- Closes the rear of a robot joint's motor and carries what stands behind it. Datum: the motor casing's rear face, z rearward.
- Casing: Ø144, bore 130; four M4 screws on a 137 mm circle, from 60°.
- Rear shaft bearing: Ø52 × 7, z = −2 to 5; closing the motor must not load it axially.
- Brake, seated at z = 5: Ø57 centring bore, three M3 screws on an 82 mm circle from 45°; 5.5 Nm.
- Circuit board: three M3 pillars on a 98 mm circle from 45°.
- Heat sink: two M3 screws, 42.1 mm out along 105°, 25 to each side. Its heat must go on into the casing.
- Encoder head: two M2 screws at 212°, radius 48.5, 14 apart.
- Motor leads leave at 105°, radius 49, with 21 mm wide plugs already fitted, in a 16 mm grommet.
- Quantity: 1,200 a year.

Heat and roundness point to a turned plate in 6061-T6: it conducts well, and the bearing's bore and the 130 mm pilot face the same way, so one clamping cuts both.

The bearing enters from the front. Its bore is 5.2 mm deep above the casing's face where the bearing needs 5, so 0.2 mm of end float remains when the screws close the motor. A lip 0.8 mm thick retains it. The bore's wall rises as a boss, 57 mm across and 1 mm above the plate, and centres the brake.

The plate is 5 mm thick, and the 2 mm pilot makes it 7 where the M3 and M2 threads are. They are tapped right through.

A closed hole would have to pass the plugs, so the leads get a notch instead. It is 16 mm wide, open at the rim, and starts at radius 46.1. The leads are laid in sideways and the grommet follows.

The model, in build123d:

```python
"""Large rear plate."""

import math
from collections import namedtuple
from functools import cache
from build123d import *

SEAT_PLAY = 0.03
END_FLOAT = 0.2  # behind a motor's rear bearing, so closing the cartridge doesn't press the two bearings together
LEAD_IN = 0.5
DRILL_POINT = 118
PITCH = {2: 0.4, 2.5: 0.45, 3: 0.5, 4: 0.7, 5: 0.8, 6: 1}
CLEARANCE = {2: 2.4, 2.5: 2.9, 3: 3.4, 4: 4.5, 5: 5.5, 6: 6.6, 10: 11}


class Sizes:
    """A set of named sizes."""

    def __init__(self, **sizes):
        self.__dict__.update(sizes)


MAIN = Sizes(
    name="Main", shaft_bore=30, seal=(45, 52, 4), front_bearing=(45, 58, 7), rotor_seat=43, rear_bearing=(40, 52, 7), flats=38, ring_seat=37,
    hub_screw=(3, 12), hub_circle=38.5, hub_web=6, tube=(25, 22), tube_seal=(25, 32, 4), tube_bearing=(25, 32, 4), plate=5, boss=57,
    brake=(90, 20), brake_plates=(3, 3, 3), brake_circle=82, release_circle=70, brake_watts=20, ring_at=26.5, ring=(54, 5), reader_at=49,
    board_at=33, board_d=116, board_hole=33, board_flat=55, pillar=3, pillar_circle=98, upper_pillar=15, encoder=(48, 10), encoder_circle=41,
    sink_from=36, sink_width=60, sink_span=50, pad=42, notch=16, leads_at=49, socket_at=50, motor_at=31, thermistor_at=38,
    motor_plug=(8, 21, 20), phase_pitch=6.5, phase_pin=3.5, phase_wire=3.4, power_plug=(8.2, 15.6, 22), power_pitch=7.2, power_pin=4.5, wire=3.6)
BOARD = 1.6
SMALL_SCREW = 2
PILLAR_START = 45
PLATE_SCREW_START = 60
BRIDGE_ANGLE = 105
READER_ANGLE, READER_SPAN, READER_FOOT = 212, 14, -0.5
PILOT = 2


def joint_size(**sizes):
    """A joint's sizes, with the heights of its stack, from the output to the motor's rear."""
    j = Sizes(**sizes)
    j.neck = j.reducer - 1
    j.z_shoulder = -j.front - j.seam
    j.z_flange = j.z_shoulder + j.seam / 2
    j.z_spline = j.z_flange + j.flange
    j.z_bearing = j.z_spline + j.spline_width
    j.z_flex = j.z_bearing + j.bearing_width
    j.z_cartridge = j.z_flex + j.flex_flange
    j.z_seat = j.z_cartridge + j.cartridge_flange
    j.z_floor = j.z_seat - j.floor_drop  # of the motor's room; floor_drop, 0 here, would sink it into the cartridge's flange
    j.z_stator = j.z_floor + 2 + j.end_turns
    j.z_rear = j.z_stator + j.stack + j.end_turns + 1 + PILOT
    j.z_encoder = j.z_rear + j.kit.board_at + BOARD + j.kit.upper_pillar
    return j


LARGE = joint_size(
    name="Large", kit=MAIN, r=91, front=99, seam=12, port=108, blend=12, rim=63,
    cap_top=117, cap_dome=10, cap_edge=16, cap_circle=160, cap_screws=6, cap_screw=3, cap_recess=8.5, cap_sink=6,
    throat=108, waist=137, lip=143, lip_root=3.7, pin=(8, 20), pin_depth=12, clamp_screw=(5, 25), clamp_at=78.5, clamp_seat=10, clamp_bore=9, slit=4,
    wall=5, screws=12, screw=6, dowel=(4, 12), bore=148, seat_ring=20, mount_screw=50, keep_screw=(4, 30), flange=12, flange_screw=35, cord=1.5,
    reducer=170, mount_circle=158, spline=135, spline_circle=122, spline_width=17, bearing_width=30, flex_flange=4, flex=102, ratio=160,
    cartridge=144, cartridge_flange=6, floor_drop=0, nose=61, plate_screw=4, stator=130, air_gap=84, stack=38, end_turns=8, slots=18)


def tan(a):
    return math.tan(math.radians(a))


FLIP = Rot(180, 0, 0)


def around(circle, count, start=0, z=0, flip=False):
    """Places on a bolt circle; a hole or screw there points down, or up if flipped."""
    return [Rot(0, 0, start + 360 * i / count) * Pos(circle / 2, 0, z) * (FLIP if flip else Pos()) for i in range(count)]


def half_section(*corners):
    """The half section of a turned piece, from corners (diameter, z); a third number chamfers the corner, or rounds it if negative."""
    with BuildSketch(Plane.XZ) as section:
        with BuildLine():
            Polyline(*[(c[0] / 2, c[1]) for c in corners], close=True)
        make_face()
        for d, z, size in (c for c in corners if len(c) == 3):
            corner = section.vertices().sort_by_distance((d / 2, z, 0))[0]
            chamfer(corner, size) if size > 0 else fillet(corner, -size)
    return section.sketch


def turned(*corners):
    with BuildPart() as body:
        revolve(half_section(*corners), Axis.Z)
    return body.part


Drilling = namedtuple("Drilling", "d depth tap tap_depth pitch sink counterbore ream", defaults=(0, 0, 0, 0, None, 0))


def tapped_through(d, wall, pitch=None):
    p = pitch or PITCH[d]
    return Drilling(round(d - p, 2), round(wall + 3.5 * p + 0.2, 1), d, round(wall + 2 * p, 1), p)


def cleared(d, wall, **more):
    return Drilling(CLEARANCE[d], wall + 0.5, **more)


@cache
def hole_shape(h):
    """What drill, tap, countersink and counterbore take away, from z = 0 down."""
    if h.tap:
        mouth = [(h.tap, 1), (h.tap, -h.tap_depth), (h.d, -h.tap_depth)]
    elif h.sink:
        mouth = [(h.sink + 2, 1), (h.d, (h.d - h.sink) / 2)]
    elif h.counterbore:
        mouth = [(h.counterbore[0], 1), (h.counterbore[0], -h.counterbore[1]), (h.d, -h.counterbore[1])]
    else:
        mouth = [(h.d, 1)]
    return turned((0, mouth[0][1]), *mouth, (h.d, -h.depth), (0, -h.depth - h.d / 2 / tan(DRILL_POINT / 2)))


def drill(holes):
    """Cuts a table of (drilling, places) from the part that is being built."""
    for hole, spots in holes:
        with Locations(spots):
            add(hole_shape(hole), mode=Mode.SUBTRACT)


def plate_screws(j, z):
    return around((j.cartridge + j.stator) / 2, 4, PLATE_SCREW_START, z)


def pair(angle, radius, span, z):
    return [Rot(0, 0, angle) * Pos(radius, side * span / 2, z) for side in (1, -1)]


BRIDGE = Rot(0, 0, BRIDGE_ANGLE)  # x points at the board's bridge, its heat sink and the motor's leads
NOTCH_CORNER = 1.5


def pillar_places(k, z=0):
    return around(k.pillar_circle, 3, PILLAR_START, z)


def brake_screws(k, z=0):
    return around(k.brake_circle, 3, PILLAR_START, z)


def sink_screws(k, z=0, angle=BRIDGE_ANGLE):
    return pair(angle, round(math.sqrt(k.pillar_circle**2 - k.sink_span**2) / 2, 1), k.sink_span, z)


def reader_screws(k, z=0):
    return pair(READER_ANGLE, k.reader_at + READER_FOOT, READER_SPAN, z)


def notch_start(k):
    return k.leads_at - k.phase_wire / 2 - 1.2


def plate_holes(j):
    k, thick = j.kit, j.kit.plate + PILOT
    return [(cleared(j.plate_screw, k.plate), plate_screws(j, k.plate)), (tapped_through(SMALL_SCREW, thick), reader_screws(k, k.plate)),
            (tapped_through(k.pillar, thick), pillar_places(k, k.plate) + brake_screws(k, k.plate) + sink_screws(k, k.plate))]


def boss_top(k):
    return k.rear_bearing[2] - PILOT + 1


@cache
def plate_blank(j):
    k = j.kit
    _, bearing, width = k.rear_bearing
    lip = width - PILOT + END_FLOAT
    return turned((bearing + SEAT_PLAY, -PILOT, LEAD_IN), (j.stator, -PILOT, 0.3), (j.stator, 0), (j.cartridge, 0), (j.cartridge, k.plate, 0.3), (k.boss, k.plate),
                  (k.boss, boss_top(k), 0.3), (bearing - 4, boss_top(k)), (bearing - 4, lip), (bearing + SEAT_PLAY, lip))


j = LARGE

with BuildPart() as part:
    add(plate_blank(j))
    with BuildSketch():  # the motor's leads are laid into an open notch, with their plugs on
        with Locations(BRIDGE * Pos(notch_start(j.kit), 0)):
            RectangleRounded(j.r, j.kit.notch, NOTCH_CORNER, align=(Align.MIN, Align.CENTER))
    extrude(amount=j.kit.plate, both=True, mode=Mode.SUBTRACT)
    drill(plate_holes(j))

result = part.part
```
